- Spring contact of an RJ45 jack, eight side by side at 1.02 mm; 2.4 million a year.
- Datum: x back from the jack's face, z from the circuit board's top face, mm.
- Board: front edge at x = 11.2; the solder pad lies behind it.
- Plug blade: comes in from the front and rests at x = 7.2, its edge between 0.06 above and 0.20 below the datum. It needs at least 1 N.
- Plug body: its underside is at z = -0.85; outside the blade's slot the contact must stay below it up to x = 4.
- Insulator: grooves 0.7 wide, down to z = -3.3 near the front; a back wall with slots 0.58 wide up to x = 9.4 and 0.5 wide from x = 9.9 to 11.2; a bridge at z = 1.25 above the tip. The contact is pressed in from the front and must hold itself.
- Passes reflow soldering; many hundreds of matings.

A straight spring from the back wall to the blade would be too short to bend this far, so the strip first runs forward and down, turns back in a hairpin and meets the blade on its return.

I stamp it from 0.4 phosphor bronze on a reel and plate it with nickel and gold, thick only where the blade rubs. The run is 8.6 long at 21.5 degrees, and the bends at both its ends have an inside radius of 0.8, twice the thickness. A 25-degree kink keeps the spring low at the front, under the plug's body, and lifts it to the blade behind. The tip ends under the bridge.

The hairpin bends most, so it is 0.65 wide. The rest is 0.45, to fit the plug's slot. A 0.58 barb grips in the 0.5 slot, and a flat tail 1.5 long lies on the pad.

I estimate 1.0 to 1.6 N. The stress comes close to the elastic limit, so first samples must be measured.

CAD program (CadQuery, mm):

```python
"""Contact. Solder tail, run, hairpin and spring; z = 0 is the underside of the tail."""

import math

import cadquery as cq

NOSE_H = 13.2
PLAY = 0.1
CONTACT_T, CONTACT_W, CONTACT_R, HAIRPIN_W, WAIST_X, WAIST_L = 0.4, 0.45, 0.8, 0.65, 4.5, 0.3
TAIL_X, TAIL_L, BARB_X, BARB_L, BARB_LAND, BARB_W = 12.7, 1.5, 10.2, 0.6, 0.3, 0.58
RUN_L, RUN_DIP, KINK, KINK_R, SPRING_L = 8.6, 21.5, 25, 1.2, 4.8
CONTACT_PATH = [(TAIL_L, RUN_DIP, CONTACT_R), (RUN_L, -180 - RUN_DIP, CONTACT_R), (1.3, KINK, KINK_R), (SPRING_L, 0, 0)]


def plan(half):
    """A view from above, from its half outline (x, y)."""
    return cq.Workplane("XY").polyline([(x, -y) for x, y in half] + half[::-1]).close()


def strip(plane, start, heading, path, t):
    """The section of a bent strip, from the start of its right side: each step is a straight, a bend's angle and its inside radius."""
    out = [step for straight, angle, radius in path for step in ((straight, 0, 0), (0, angle, radius))]
    back = [(straight, -angle, radius) for straight, angle, radius in reversed(out)]
    section = cq.Workplane(plane).moveTo(*start)
    # Up one side, square across the end and back down the other side
    for straight, angle, radius in out + [(0, 90, 0), (t, 90, 0)] + back:
        if straight:
            section = section.polarLine(straight, heading)
        if radius:
            side_radius = radius + t if angle > 0 else radius
            chord = 2 * side_radius * math.sin(math.radians(abs(angle) / 2))
            direction = math.radians(heading + angle / 2)
            section = section.tangentArcPoint((chord * math.cos(direction), chord * math.sin(direction)))
        heading += angle
    return section.close()


wide, narrow = HAIRPIN_W / 2, CONTACT_W / 2
contact = strip("XZ", (TAIL_X, CONTACT_T), 180, CONTACT_PATH, CONTACT_T).extrude(wide, both=True)
# Wide where it bends most, narrow in the plug's slot, and barbed where the insert grips it
contact = contact.intersect(
    plan([(0, wide), (WAIST_X, wide), (WAIST_X + WAIST_L, narrow), (BARB_X - PLAY, narrow), (BARB_X, BARB_W / 2),
          (BARB_X + BARB_LAND, BARB_W / 2), (BARB_X + BARB_L, narrow), (TAIL_X, narrow)])
    .extrude(NOSE_H, both=True)
)

result = contact
```
